Pool hose is pushed onto this rotating connector at the top of a suction cleaner, by a soft cuff with a 38.1 mm bore. Take the face that runs on the bearing as the datum. The bearing has a 38.5 mm bore, 8.5 mm long, and a flange 54 mm across. Below it come a washer, 2 mm thick, and a retaining cup, whose floor is welded to the connector's end 13 mm below the datum; the cup takes an end 37.9 mm across and has a 33.4 mm bore. Hauling the cleaner out puts 100 N along the axis. Objects up to 20 mm must pass, and the part lives in sun and chlorinated water. The maker needs 40,000 a year.

The cuff has to grip by its own stretch. The upper end therefore tapers from 39.1 to 38.4 mm over about 20 mm, so even its tip is 0.3 mm over the cuff's bore. Three ridges, 46 mm across, lie below, and the uppermost stops the cuff.

A flange, 57 mm across and 3 mm thick, runs on the bearing. The journal under it is 38 mm at the flange, which leaves 0.25 mm all round, and tapers slightly to its end at 13 mm, where the retainer is welded on.

The bore is 33 mm at its narrowest, well over the 20 mm asked, and widens to both ends so that a core can leave each way. The smallest section that carries the pull is the welded end face, about 200 mm²: 100 N gives 0.5 MPa.

ASA stands the sun and welds to a retainer of its own kind. An injection mould with split halves releases the ridges.

The model, in build123d:

```python
"""Hose spigot."""

import math
from build123d import *

HOSE_D, CUFF_GRIP = 38.1, (0.3, 1)            # cuff of 1 1/2 in pool hose, stretched by so much at the taper's tip and root
JOURNAL_D, SPIGOT_BORE, SPIGOT_H, CUFF_Z = 38, 33, 54, 32
SPIGOT_FLANGE_D, SPIGOT_FLANGE_T = 57, 3
RIDGE_D, RIDGE_ROOT_D, RIDGE_T, RIDGE_Z, RIDGE_PITCH, RIDGES = 46, 41, 3, 11, 8.5, 3
BUSH_L = 7
BUSH_FLANGE_T = 1.5
WASHER_T = 2
END_FLOAT = 0.5
RETAINER_H = 4.5
RETAINER_FLOOR = 2.5
WASHER_Z = -(BUSH_FLANGE_T + BUSH_L + WASHER_T)
RETAINER_Z = WASHER_Z - END_FLOAT - RETAINER_H
SPIGOT_END_Z = RETAINER_Z + RETAINER_FLOOR


def tan(degrees):
    return math.tan(math.radians(degrees))


def outline(points, plane=Plane.XY):
    """A face on the plane, bounded by straight lines."""
    with BuildSketch(plane) as sketch:
        with BuildLine():
            Polyline(points, close=True)
        make_face()
    return sketch.sketch


def turned(points):
    """A body of revolution about z from its (r, z) corners."""
    with BuildPart() as ring:
        revolve(outline(points, Plane.XZ), Axis.Z)
    return ring.part


def spigot_outside():
    r, root, flange = JOURNAL_D / 2, RIDGE_ROOT_D / 2, SPIGOT_FLANGE_D / 2
    points = [(0, SPIGOT_END_Z), (r - 0.45, SPIGOT_END_Z), (r - 0.13, SPIGOT_END_Z + 0.5), (r, 0),
              (flange - 0.3, 0), (flange, 0.6), (flange, SPIGOT_FLANGE_T - 1), (flange - 0.8, SPIGOT_FLANGE_T - 0.2), (root, SPIGOT_FLANGE_T + 0.4)]
    for k in range(RIDGES):
        z = RIDGE_Z + k * RIDGE_PITCH
        points += [(root, z - RIDGE_T / 2 - 0.6), (RIDGE_D / 2 - 0.6, z - RIDGE_T / 2 + 0.3), (RIDGE_D / 2, z - 0.5), (RIDGE_D / 2, z + 0.5), (RIDGE_D / 2 - 0.6, z + RIDGE_T / 2 - 0.3), (root, z + RIDGE_T / 2 + 0.6)]
    tip, seat = ((HOSE_D + grip) / 2 for grip in CUFF_GRIP)
    return turned(points + [(seat, CUFF_Z), (tip, SPIGOT_H - 1.5), (tip - 0.7, SPIGOT_H), (0, SPIGOT_H)])


def spigot_bore():
    r = SPIGOT_BORE / 2
    top, low = r + (SPIGOT_H - RIDGE_Z) * tan(0.55), r + (RIDGE_Z - SPIGOT_END_Z) * tan(0.55)
    return turned([(0, SPIGOT_END_Z), (low, SPIGOT_END_Z), (r, RIDGE_Z), (top, SPIGOT_H), (0, SPIGOT_H)])


with BuildPart() as spigot:
    add(spigot_outside())
    add(spigot_bore(), mode=Mode.SUBTRACT)

result = spigot.part
```
